This piece joins the two legs of a rover's bogie and hangs them on a pivot. Everything counts from the pivot rod's axis.

The legs are 40 mm pipes that lean 45° forward and 45° back. Their axes cross 41 mm below the rod, and each pipe ends 22 mm from that crossing, with a slot 4 mm wide and 5 mm deep in both side walls. The piece turns on two flanged bushes: 16.09 mm outside, 8 mm long, flanges 22 × 1 mm. They run in a fork with a 20.6 mm slot, whose roof is 32 mm from the rod and whose cheeks reach 25 mm past it. The fork is 54 mm wide and goes up and back at 45°. Allow at least 50° of swing nose down and 130° nose up.

Skid turns push sideways with 44 N, 357 mm below the rod; a stone can nearly triple that bending. Outdoors; 40 a year.

The sideways push sets the strength: 44 × 0.357 = 16 N m bends the lug across its width. I make the lug 18 mm wide, which with both flanges leaves 0.6 mm in the fork, and 24 mm in radius. Through the 16 mm bore that leaves 32 × 18² / 6 = 1,730 mm³, so the stress is 9 MPa, and about 25 against a stone.

PETG printed standing would take this across its layers, where it bears about 17 MPa. Lying on its side it takes it along them, at about 35. So it prints on its side, with support under the lug and in the sockets, and the bore is reamed for the bushes.

The body is 53 mm wide, which leaves 6.25 mm beside each 40.5 mm socket. On their axes the sockets are about 44 mm deep, and two keys on each floor set the pipe's angle. A scoop of 46 mm radius about the rod clears the fork's cheeks, and the lug's root is rounded by 2 mm at its front and rear.

Along the lug's two broad sides the sideways push bends the root most: 44 × 311 / (48 × 18² / 6) = 5 MPa, about 15 against a stone. A sharp corner can more than double that, to about the 35 that the print bears. So those two edges are rounded by 2 mm as well, which holds the peak to about 1.9 times, just under 30. The round starts 44 mm from the rod, clear of the fork's cheeks, and runs the lug's full 48 mm. Only the thin ends of the front and rear rounds keep a sharp edge, 2.5 mm long, and they carry little.

The model, in build123d:

```python
"""Yoke. The bogie's Y-piece: the rod runs along x, and two sockets point down at a right angle."""

import math
from build123d import *

SOCKET_D = 40.5
KEY_W = 3.8
KEY_L = 4.5
KEY_R = 17
LEAD_IN = 0.8
LEG_LEAN = 45
LUG_R, LUG_W, LUG_ROOT_R = 24, 18, 2
YOKE_W, YOKE_CROSS, YOKE_FLOOR, YOKE_SCOOP, YOKE_BOTTOM, YOKE_NOTCH = 53, 41, 22, 46, 89, 12
YOKE_SHOULDER, YOKE_CORNER, YOKE_NOSE_R = 29, 93, 19
BUSH_D = 16
HANGING = (Align.CENTER, Align.CENTER, Align.MAX)


def socket_keys():
    """Two keys on the floor of a socket that opens toward +z; they slope up to its wall."""
    wall = SOCKET_D / 2
    with BuildPart() as part:
        with BuildSketch(Plane.XZ):
            Polygon((KEY_R, -KEY_L), (wall + 1, -KEY_L), (wall + 1, KEY_L), (wall, KEY_L), (KEY_R, 0), align=None)
            mirror(about=Plane.YZ)
        extrude(amount=KEY_W / 2, both=True)
    return part.part


with BuildPart() as part:
    with BuildSketch(Plane.YZ) as side:
        top = -math.sqrt(YOKE_SCOOP ** 2 - YOKE_SHOULDER ** 2)
        Polygon((-YOKE_CORNER, -YOKE_BOTTOM), (YOKE_CORNER, -YOKE_BOTTOM), (YOKE_SHOULDER, top), (-YOKE_SHOULDER, top), align=None)
        fillet(side.vertices().group_by(Axis.Y)[0], YOKE_NOSE_R)
        Circle(YOKE_SCOOP, mode=Mode.SUBTRACT)
        with Locations((0, -YOKE_BOTTOM)):
            Circle(YOKE_NOTCH, mode=Mode.SUBTRACT)
    extrude(amount=YOKE_W / 2, both=True)
    chamfer([edge for face in part.faces().filter_by(Axis.X) for edge in face.edges()], 1)
    with BuildSketch(Plane.YZ):  # lug
        Circle(LUG_R)
        Rectangle(2 * LUG_R, YOKE_SCOOP + 2, align=(Align.CENTER, Align.MAX))
    extrude(amount=LUG_W / 2, both=True)
    fillet(part.edges().filter_by(Axis.X).filter_by_position(Axis.Y, -LUG_R - 1, LUG_R + 1).filter_by_position(Axis.Z, -YOKE_SCOOP, -LUG_R), LUG_ROOT_R)  # the lug's root, at its front and rear
    for lean in (-LEG_LEAN, LEG_LEAN):
        floor = Pos(0, 0, -YOKE_CROSS) * Rot(lean, 0, 0) * Pos(0, 0, -YOKE_FLOOR)
        with Locations(floor):
            Cylinder(SOCKET_D / 2, YOKE_BOTTOM, align=HANGING, mode=Mode.SUBTRACT)
        chamfer(part.edges(Select.NEW), LEAD_IN)
        with Locations(floor * Rot(180, 0, 0)):
            add(socket_keys())
    reach = math.degrees(math.asin(LUG_R / (YOKE_SCOOP - LUG_ROOT_R)))
    with BuildSketch(Plane.XZ.rotated((-reach, 0, 0))):  # the lug's root along its broad sides: a band about the rod, sunk 1 mm into the body
        with Locations((0, LUG_ROOT_R - YOKE_SCOOP)):
            Rectangle(LUG_W + 2 * LUG_ROOT_R, LUG_ROOT_R + 1, align=(Align.CENTER, Align.MAX))
            with Locations((-LUG_W / 2 - LUG_ROOT_R, 0), (LUG_W / 2 + LUG_ROOT_R, 0)):
                Circle(LUG_ROOT_R, mode=Mode.SUBTRACT)
    revolve(axis=Axis.X, revolution_arc=2 * reach)
    Cylinder(BUSH_D / 2, YOKE_W, rotation=(0, 90, 0), mode=Mode.SUBTRACT)

result = part.part
```
